An adjustable link holds the working head of a concrete screed upright. It telescopes, and this is its rear member. Distances are from the rear pivot's axis.

- Rear end: joined to a steel eye, 31.75 mm outside diameter and 50 mm wide, that lies across the link.
- Front member: a tube with a 22.4 mm bore that slides over this part. At the middle setting it starts at 560 mm.
- An 8 mm cross pin locks the two, at 670 mm in the middle setting. There must be one longer and one shorter setting, 25 mm away.
- Pivot to pivot, the link is 1,087 mm long.
- Worst load: 2.8 kN of compression, when the head is stalled against concrete.
- Hosed daily; the length is changed by hand.
- Quantity: 150 a year.

The mating bore sets the outside: 22.225 mm drawn tube slides in it with about 0.18 mm of play. I saw it from mild steel with a 2.3 mm wall.

Buckling is the main risk. With a second moment of 7,240 mm⁴ over the whole 1,087 mm, this tube alone would buckle at 12.7 kN, more than four times the load. The locking pin bears on its two walls with 2,800 / (2 × 8 × 2.3) = 76 MPa.

The rear end is coped to the eye's radius, so that the weld has less than 1 mm of gap to fill. The tube runs to 760 mm, which gives 200 mm of overlap in the middle setting and keeps the joint straight.

Three 8.1 mm cross holes, at 645, 670 and 695 mm, give the settings. The sliding length is masked when the link is powder coated, since a coat would use up the play. That leaves bare mild steel, which the daily hosing would rust until the two tubes seize and the length can no longer be changed by hand. So I have the sliding length coated with water-resistant grease before the tubes go together, and the machine's manual has it drawn out, wiped and greased again every month. The manual says that the head must first be lowered to the ground and propped, since it can tip once the link is apart.

The part in FreeCAD (millimetres):

```python
"""Link inner tube. The top link's rear tube, coped to lie on its eye all round; z runs from the link's pivot."""

import FreeCAD as App
import Part
from FreeCAD import Vector

X = Vector(1, 0, 0)
Z = Vector(0, 0, 1)
SLEEVE_TUBE = 31.75
LINK_INNER, LINK_INNER_WALL, LINK_COPE, LINK_INNER_END = 22.225, 2.3, 12, 760
LINK_OUTER = 25.4
LINK_LOCK = 670
LINK_LOCK_STEP = 25
LINK_LOCK_HOLE = 8.1


def rod(d, z0, z1, point=Vector(0, 0, 0), way=Z):
    """A cylinder from z0 to z1 along way, measured from point."""
    return Part.makeCylinder(d / 2, z1 - z0, point + way * z0, way)


tube = rod(LINK_INNER, LINK_COPE, LINK_INNER_END)  # its sliding length is masked from the powder coat, and greased against rust
# along -X the cylinder's seam lies at the bottom, clear of the coped end
tube = tube.cut(rod(SLEEVE_TUBE, -LINK_INNER, LINK_INNER, way=X * -1))
tube = tube.cut(rod(LINK_INNER - 2 * LINK_INNER_WALL, 0, LINK_INNER_END))
for step in (-1, 0, 1):
    tube = tube.cut(rod(LINK_LOCK_HOLE, -LINK_OUTER, LINK_OUTER, Z * (LINK_LOCK + step * LINK_LOCK_STEP), X))

result = tube
Part.show(result)
```
